Your part closes a folding drone arm from below, holds its motor and stands on the ground. Datum: hinge axis, x out to the rotor; z up from the ground.

The arm is a channel, 6.8 mm wide inside up to x 15 and 8 mm beyond x 21, its lower edge at z 34.9 near the hinge. The step between runs aslant, and the other way on the drone's other side, where the same cover must fit. A rib reaches down to z 37.5 at x 20, and a screw boss to z 36.9 at x 27. Round the rotor, x 64, an 18 mm pod ends at z 31.7, with screw bosses at (56.7, ±6.7) and, round the motor, a lug 9 mm wide out to x 75. The screws are 1.2 mm at x 27 and 1.4 mm at the pod. A propeller guard needs a socket outside the pod: two 0.9 mm holes at (72.9, ±6), 1 mm deep from z 36.2.

Motor: 7 × 16 mm, upright at x 70.3, head at z 38.2, with two 0.8 mm leads from its foot. Lower rotor bush: 4 mm across, 1.5 mm long, top at z 31.7.

The arm must click open and closed. For this the body has ridges 0.6 mm high on a face at z 34, 5.9 to 7.9 mm from the hinge; with the arm on either stop, a ridge's 40° flank starts 0.16 mm beside the arm's centre line. About 0.1 N m should hold it.

200,000 a year; landings are rough.

Leg, motor seat, bearing seat and click can be one ABS moulding, because all of them lie along the rotor axis, in which the mould opens.

The leg is a hollow square post, 9.6 mm at its root and 6.8 mm at the foot. The motor stands inside it on a 0.5 mm ledge and is gripped over its lowest 2.8 mm in a 6.96 mm bore. Two grooves bring its leads up. A tower in the pod's cup holds the bush.

Towards the hinge the cover becomes a spring tongue. It bends from the arm's rib at x 20 and tapers from 2.6 to 1.3 mm, which spreads the strain. A wedge-shaped pad at its end reaches down to the ridges and rests 0.2 mm up a flank, so the arm is pressed onto its stop. The tip narrows to 4.4 mm, 1.2 mm from each channel wall, so that side push can't jam it. The 0.1 N m is to be tested.

The model, in CadQuery:

```python
"""Front arm cover."""

import math
import cadquery as cq

WALL = 1.2
DRAFT = 1.0
GRIP = 0.02  # interference a side of what is pressed into plastic
SMALL_CLEAR = 1.6
TINY_SCREW = 1.2
TINY_CLEAR = 1.4
BOSS_R = 1.7
RING_PLAY = 0.2
NECK_LIFT = 0.7
ARM_WALL = 1.1
NECK_Y = 4.5
BEAM_Y = 5.1
COVER_SCREW_X, COVER_BOSS_H, COVER_RECESS = 27, 2, 1
TONGUE_TIP_X, TONGUE_ROOT_X, TONGUE_END_X, TONGUE_T, FULCRUM = 5.7, 20, 33, (1.3, 2.6), (1.2, 1.5)
TONGUE_POINT_X, TONGUE_TIP_Y = 17, 2.2  # its end narrows, so that the flank can't jam it against the channel's wall
PAD_L = 2.2
PAD_Y = 0.4
PAD_FLANK = 60
POD_R, POD_WALL, POD_SEAM, POD_DEPTH = 9.1, 1.05, 11.5, 16.5
POD_LUG = [(11, 4.5, 3.4), (6, 4.5, 0.3)]
POD_LIP = [(13.1, 0, 11), (10.4, 7.3, 1.5), (4.2, 7.8, 0.7)]
POD_LIP_TOP, POD_LIP_BLEND, GUARD_HOLE_AT = 7, 0.5, (10.7, 34)
POD_SCREWS = [(-7.3, 6.7), (-7.3, -6.7)]
POD_PILOT_ANGLE = 112
LEG_HALF, LEG_CORNER = 4.8, 1.1
MOTOR_D = 7
MOTOR_L = 16
MOTOR_FACE, MOTOR_SEAT = 5, 2.8
MODULE = 0.3
PINION_TEETH = 7
GEAR_TEETH = 35
GEAR_CENTRES = MODULE * (PINION_TEETH + GEAR_TEETH) / 2
BUSH_BORE = 2
BUSH_D = 4
BUSH_L = 1.5
SHAFT_FOOT = 13.2
LEAD_WAY = 3.3

# the front arm
LENGTH = 64
EAR_Z = 34  # face of the lower ear
POD_Z = 43.2
FOOT_HALF = 3.4
BEAM_X = 18.5  # where the neck has widened to the beam
UNDERSIDE = ((29, 34.9), (34, 33.1), (53, 31.7))  # x, z between neck and pod
SEAM_Z = POD_Z - POD_SEAM
NECK_Z = EAR_Z + RING_PLAY + NECK_LIFT


def underside_z(x):
    (x0, z0), (x1, z1) = next(stretch for stretch in zip(UNDERSIDE, UNDERSIDE[1:]) if x <= stretch[1][0])
    return z0 + (z1 - z0) * max(x - x0, 0) / (x1 - x0)


BOSS_Z = underside_z(COVER_SCREW_X) + COVER_BOSS_H  # where the cover meets the boss of its screw
COVER_SEAT_Z = BOSS_Z - COVER_BOSS_H + COVER_RECESS


def slope(angle):
    return math.tan(math.radians(angle))


def polar(radius, angle, about=(0, 0)):
    return about[0] + radius * math.cos(math.radians(angle)), about[1] + radius * math.sin(math.radians(angle))


def both_sides(half):
    """A whole outline from its left half."""
    return [*half, *[(x, -y, r) for x, y, r in reversed(half) if y]]


def oblong(x0, x1, half, radius=0.0):
    return [(x1, -half, radius), (x1, half, radius), (x0, half, radius), (x0, -half, radius)]


def outline(corners, z, inset=0.0):
    """The wire round anticlockwise corners at height z, moved inward by inset."""
    points, bends = [cq.Vector(x, y, z) for x, y, _ in corners], []
    for k, (point, (_, _, radius)) in enumerate(zip(points, corners)):
        come = (point - points[k - 1]).normalized()
        go = (points[(k + 1) % len(points)] - point).normalized()
        turn = math.atan2(come.cross(go).z, come.dot(go))
        inward, hand = cq.Vector(0, 0, 1).cross(come + go), math.copysign(1, turn)
        corner = point + inward * (inset / (1 + come.dot(go)))
        radius = radius and max(radius - hand * inset, 0.25)
        reach = radius * math.tan(abs(turn) / 2)
        middle = corner + inward.normalized() * (hand * radius * (1 / math.cos(turn / 2) - 1))
        bends.append((corner - come * reach, middle, corner + go * reach, radius))
    edges = []
    for (start, middle, end, radius), following in zip(bends, bends[1:] + bends[:1]):
        if radius:
            edges.append(cq.Edge.makeThreePointArc(start, middle, end))
        edges.append(cq.Edge.makeLine(end, following[0]))
    return cq.Wire.assembleEdges(edges)


def loft(*wires):
    return cq.Workplane(obj=cq.Solid.makeLoft(list(wires), True))


def drafted(corners, base, tip, inset=0.0, draft=DRAFT):
    """A prism that has the outline's size at height base and narrows towards tip."""
    return loft(outline(corners, base, inset), outline(corners, tip, inset + abs(tip - base) * slope(draft)))


def post(at, base, tip, radius, draft=0.6):
    """A round boss, or the pin that cores a hole: radius at its tip, wider at its base."""
    height = abs(tip - base)
    foot, direction = cq.Vector(at[0], at[1], base), cq.Vector(0, 0, math.copysign(1, tip - base))
    if not draft:
        return cq.Workplane(obj=cq.Solid.makeCylinder(radius, height, foot, direction))
    return cq.Workplane(obj=cq.Solid.makeCone(radius + height * slope(draft), radius, height, foot, direction))


def under(line, half=90, depth=-30):
    """All that lies below a side line (x, z)."""
    points = [*line, (line[-1][0], depth), (line[0][0], depth)]
    return cq.Workplane("XZ", origin=(0, half, 0)).polyline(points).close().extrude(2 * half)


def below_arm():
    """All that lies under the arm's lower edge, which is also where its cover lies."""
    return under([(-30, NECK_Z), *UNDERSIDE, (LENGTH + 35, SEAM_Z)], 35)


def pod_corners(half):
    return [(LENGTH + x, y, r) for x, y, r in both_sides(half)]


def below_tongue():
    """All that lies under the cover's upper face: it thickens from the tongue's tip to the fulcrum and the screw."""
    tip, root = (NECK_Z + t for t in TONGUE_T)
    line = [(TONGUE_TIP_X - 1, tip), (TONGUE_TIP_X + 1, tip), (TONGUE_ROOT_X, root), (TONGUE_ROOT_X + FULCRUM[0], root),
            (COVER_SCREW_X - BOSS_R, BOSS_Z), (COVER_SCREW_X + BOSS_R, BOSS_Z), (TONGUE_END_X, underside_z(TONGUE_END_X) + WALL)]
    return under([*line, *[(x, z + WALL) for x, z in (*UNDERSIDE, (LENGTH, SEAM_Z)) if x > TONGUE_END_X]])


def square(half):
    return oblong(motor[0] - half, motor[0] + half, half, LEG_CORNER)


rotor, motor = (LENGTH, 0), (LENGTH + GEAR_CENTRES, 0)
cup_z, motor_z = POD_Z - POD_DEPTH, POD_Z - MOTOR_FACE - MOTOR_L

# The floor of the channel with its detent tongue
narrow, wide, flare = NECK_Y - ARM_WALL - 0.15, BEAM_Y - ARM_WALL - 0.08, BEAM_X + 3
base = PAD_Y + (NECK_Z - EAR_Z) / slope(PAD_FLANK)
pad = (
    cq.Workplane("YZ", origin=(TONGUE_TIP_X + 0.1, 0, 0))
    .polyline([(PAD_Y, EAR_Z), (base, NECK_Z), (-base, NECK_Z), (-PAD_Y, EAR_Z)])
    .close()
    .extrude(PAD_L)
)
strip = (
    drafted(both_sides([(LENGTH - 5, wide, 0), (flare + 1, wide, 0), (flare, narrow, 0), (TONGUE_POINT_X, narrow, 0),
                        (TONGUE_TIP_X, TONGUE_TIP_Y, 0.6)]), 0, POD_Z, draft=0)
    .intersect(below_tongue())
    .cut(below_arm())
    .cut(post((COVER_SCREW_X, 0), NECK_Z - 3, COVER_SEAT_Z, TINY_SCREW + 0.08, 0))
    .cut(post((COVER_SCREW_X, 0), NECK_Z - 3, POD_Z, TINY_CLEAR / 2, 0))
    .union(pad)
)

# socket for a propeller guard
front = (
    cq.Workplane(cq.Plane(origin=(LENGTH + 6.5, 0, SEAM_Z), xDir=(0, 1, 0), normal=(1, 0, -0.02)))
    .rect(40, 40)
    .extrude(20)
)
lip = (
    drafted(pod_corners(POD_LIP), SEAM_Z, POD_Z - POD_LIP_TOP)
    .faces(">Z").edges().fillet(POD_LIP_BLEND)
    .cut(post(rotor, POD_Z, SEAM_Z, POD_R + 0.1, DRAFT))
    .cut(drafted(pod_corners(POD_LUG), SEAM_Z, POD_Z, -0.12, -DRAFT))
    .intersect(front)
)
for side in (1, -1):
    at = polar(GUARD_HOLE_AT[0], side * GUARD_HOLE_AT[1], rotor)
    lip = lip.cut(post(at, POD_Z, POD_Z - POD_LIP_TOP - 1, 0.45, 0))

# the pod's cup and the leg
cover = (
    post(rotor, SEAM_Z, cup_z, POD_R - 0.09, DRAFT)
    .faces("<Z").edges().fillet(0.8)
    .union(drafted(pod_corners(POD_LIP), SEAM_Z, cup_z))
)
for x, y in POD_SCREWS:
    cover = cover.union(post((LENGTH + x, y), SEAM_Z, cup_z, BOSS_R))
cover = (
    cover.union(strip)
    .cut(post(rotor, POD_Z, cup_z + POD_WALL, POD_R - POD_WALL - 0.1, DRAFT))
    .union(lip)
    .union(loft(outline(square(LEG_HALF), cup_z + 0.5), outline(square(FOOT_HALF), 0)))
    .union(drafted(square(LEG_HALF - 0.1), cup_z + 0.5, SEAM_Z))  # motor sleeve
    .union(post(rotor, cup_z + 0.5, SEAM_Z, BUSH_D / 2 + 1.1))  # bearing tower
)

# two lugs and the motor centre the pod
lug_limit = post(rotor, cup_z, SEAM_Z, POD_R - 0.5, 0).union(post(rotor, SEAM_Z, SEAM_Z + 2, POD_R - POD_WALL - 0.14, 2))
for side in (1, -1):
    lug = (
        drafted(oblong(POD_R - POD_WALL - 1, POD_R - POD_WALL + 1, 1.5), cup_z + 0.5, SEAM_Z + 1.2, draft=0.6)
        .rotate((0, 0, 0), (0, 0, 1), side * POD_PILOT_ANGLE)
        .translate((*rotor, 0))
    )
    cover = cover.union(lug.intersect(lug_limit))

leg_bore = cq.Solid.makeCone(FOOT_HALF - 1.1, MOTOR_D / 2 - 0.55, motor_z - WALL, cq.Vector(*motor, WALL), cq.Vector(0, 0, 1))
cover = (
    cover.cut(post(motor, motor_z + MOTOR_SEAT, motor_z, MOTOR_D / 2 - GRIP, 0))
    .cut(post(motor, POD_Z, motor_z + MOTOR_SEAT, MOTOR_D / 2 - GRIP, 0.55))
    .cut(cq.Workplane(obj=leg_bore))
)
for side in (1, -1):
    groove = (
        drafted(oblong(0, MOTOR_D / 2 + 1.05, 0.65, 0.4), motor_z - LEAD_WAY, SEAM_Z + 1, draft=-0.6)
        .rotate((0, 0, 0), (0, 0, 1), side * 135)
        .translate((*motor, 0))
    )
    cover = cover.cut(groove)
cover = (
    cover.cut(post(rotor, POD_Z, SEAM_Z - BUSH_L, BUSH_D / 2 - GRIP, 0))
    .cut(drafted(oblong(LENGTH, motor[0], 0.9), SEAM_Z - BUSH_L, POD_Z, draft=0))
    .cut(post(rotor, POD_Z, POD_Z - SHAFT_FOOT - 0.6, BUSH_BORE / 2 + 0.35, 0))
)
for x, y in POD_SCREWS:
    cover = cover.cut(post((LENGTH + x, y), cup_z, SEAM_Z, SMALL_CLEAR / 2 - 0.03))

result = cover
```
